Centre housing of a hand-turned vacuum ball valve, 3,000 a year. Origin at the ball's centre, pipe along Y, stem up Z.
- Holds a 40 mm ball and two seats in a 42 mm bore.
- End caps meet it at y = ±18.5 with 46.95 mm spigots, 1 mm deep. A 42 × 2 O-ring needs 1.55 mm beyond each.
- M8 tie bolts run along Y at x, z = ±21.5. The neck must stay upright.
- Up the neck: bush 15.45 mm, z = 21 to 23.5; stem O-ring in a 12.2 mm bore to 26.5; 15 mm packing and gland nose to 30; M17 × 1 gland thread above, its hexagon at 36.5.
- A lever tab 7.5 mm wide, at 16 mm radius and reaching down to z = 30, stops at −Y and −X with 1 kN.
- Ledges at +X and +Y for an optional lock; flat sides for rating marks.
- Air and nitrogen, vacuum to 6 bar, 100 °C.

Barrel, neck, lugs and bolt loops in one leak-tight piece call for an investment casting, in 316, which needs no coating in air or nitrogen.

Pressure does not set the wall. At the thinnest place under pressure, 2 mm outside the 47 mm O-ring recess, 6 bar gives 0.6 × 23.5 / 2 = 7 MPa. I use 3.5 mm on the barrel for an even casting, and raise the ends to 51 mm to back up the recesses.

The round spigots cannot hold the neck upright, so two loops with 9 mm holes take the upper tie bolts.

The stops carry the real load. Each lug is 4 mm high at its tip and deepens towards the neck, where it is about 9 mm high and 5.6 mm wide: 1,000 N × 5.5 mm / 49 mm³ = 112 MPa, just over half of yield.

Bush seat, seal bore, packing box and thread are all turned from the top or inside on one axis. A relief of 17.2 mm lets the M17 thread run out.

The part in CadQuery (millimetres):

```python
"""Body."""

import math

import cadquery as cq

EDGE = 0.5
BODY_END, BARREL_D, BAND_D, BAND_W = 18.5, 49, 51, 3.5
PAD_X, PAD_L, PAD_H = 24.8, 27, 13
NECK_D, NECK_TOP = 21, 35
LUG_T, STOP_W, STOP_REACH, LEDGE_W, LEDGE_REACH = 4, 5, 17.5, 9, 15
STOP_ROOT_W, STOP_ROOT_H = 6.6, 17  # the stops are gusseted to bear 1 kN at 0.6 of yield
LOOP_R, LOOP_T = 7.5, 5
CAVITY_D = 42
SEAL_D = 47
SEAL_DEPTH = 1.55
TIE_PITCH = 43
TIE_HOLE = 9
SPIGOT_Y = BODY_END - 1
LEAD = 0.3
SEAL_Y = SPIGOT_Y - SEAL_DEPTH
THRUST_Z = 21
BUSH_D = 15.5
BUSH_H = 2.5
STEM_BORE = 12.2
BOX_D = 15
BOX_Z = 26.5
BOX_TOP = 30
GLAND_D = 17
UNDERCUT_D = 17.2
RELIEF_W = 1.5
TAB_W = 7.5


def join(a, b, radius):
    """Unite two solids and fillet the edges where they meet."""

    def meets(edge):
        middle = cq.Vertex.makeVertex(*edge.positionAt(0.5).toTuple())
        return all(middle.distance(part.val()) < 0.01 for part in (a, b))

    return a.union(b).edges().filter(meets).fillet(radius)


def body_outside(stock=0):
    """The body's outer form; the pipe runs along Y and the neck up Z."""
    end, band, tie = BODY_END + stock, BODY_END - BAND_W, TIE_PITCH / 2
    barrel = cq.Workplane("XZ", origin=(0, end, 0)).circle(BARREL_D / 2).extrude(2 * end)
    neck = cq.Workplane("XY").circle(NECK_D / 2).extrude(NECK_TOP + stock)
    body = join(barrel, neck, 2)
    collar = (
        cq.Workplane("XY")
        .polyline([(0, band - 1), (BARREL_D / 2, band - 1), (BAND_D / 2, band), (BAND_D / 2, end), (0, end)])
        .close()
        .revolve(360, (0, 0, 0), (0, 1, 0))
    )
    body = body.union(collar).union(collar.mirror("XZ"))
    # Rating pads
    body = body.union(cq.Workplane("XY").box(2 * PAD_X, PAD_L, PAD_H))
    # Guide loops for the two upper tie bolts
    c = LOOP_R / math.sqrt(2)
    loops = (
        cq.Workplane("XZ", origin=(0, LOOP_T / 2, 0))
        .moveTo(-tie, tie + LOOP_R)
        .lineTo(tie, tie + LOOP_R)
        .threePointArc((tie + LOOP_R, tie), (tie + c, tie - c))
        .lineTo(c, -c)
        .threePointArc((0, -LOOP_R), (-c, -c))
        .lineTo(-tie - c, tie - c)
        .threePointArc((-tie - LOOP_R, tie), (-tie, tie + LOOP_R))
        .close()
        .extrude(LOOP_T)
        .faces("|Y")
        .edges()
        .fillet(1)
    )
    body = join(body, loops, 0.8)
    # Two ledges for an optional lever lock
    ledge = (
        cq.Workplane("XY", origin=(0, 0, NECK_TOP - LUG_T))
        .box(LEDGE_REACH, LEDGE_W, LUG_T + stock, centered=(False, True, False))
        .edges("|Z")
        .fillet(0.8)
    )
    body = body.union(ledge.union(ledge.rotate((0, 0, 0), (0, 0, 1), 90)))
    # Open stop
    stop = (
        cq.Workplane("XZ", origin=(TAB_W / 2, 0, NECK_TOP + stock))
        .rect(STOP_ROOT_W, -(STOP_ROOT_H + stock), centered=False)
        .workplane(offset=STOP_REACH)
        .rect(STOP_W, -(LUG_T + stock), centered=False)
        .loft(ruled=True)
        .edges("|Z")
        .edges("<Y")
        .fillet(0.8)
    )
    body = body.union(stop)
    # Shut stop and its web to the loop
    body = body.union(stop.mirror(cq.Vector(1, -1, 0)))
    web = cq.Workplane("XY", origin=(1 - STOP_REACH, 0, tie)).box(
        STOP_REACH - 1, TAB_W / 2, LOOP_R - 1, centered=False
    )
    return body.union(web)


land, thread_z = THRUST_Z + BUSH_H, BOX_TOP + RELIEF_W
body = body_outside().faces("<Y or >Y").edges().chamfer(EDGE)
# Ball cavity and O-ring recesses
for side in ("<Y", ">Y"):
    body = body.faces(side).workplane(origin=(0, 0, 0)).cboreHole(CAVITY_D, SEAL_D, BODY_END - SEAL_Y)
# Bush seat, O-ring lead-in, stem bore, packing box, relief and gland thread
neck = [(0, 0), (BUSH_D, 0), (BUSH_D, land), (STEM_BORE + 2 * LEAD, land), (STEM_BORE, land + EDGE), (STEM_BORE, BOX_Z),
        (BOX_D, BOX_Z), (BOX_D, BOX_TOP - EDGE), (BOX_D + 2 * LEAD, BOX_TOP), (UNDERCUT_D, BOX_TOP), (UNDERCUT_D, thread_z),
        (GLAND_D, thread_z), (GLAND_D, NECK_TOP), (0, NECK_TOP)]
body = body.cut(
    cq.Workplane("XZ").polyline([(d / 2, z) for d, z in neck]).close().revolve(360, (0, 0, 0), (0, 1, 0))
)
body = body.cut(
    cq.Workplane("XZ", origin=(0, LOOP_T, TIE_PITCH / 2))
    .rarray(TIE_PITCH, 1, 2, 1)
    .circle(TIE_HOLE / 2)
    .extrude(2 * LOOP_T)
)

result = body
```
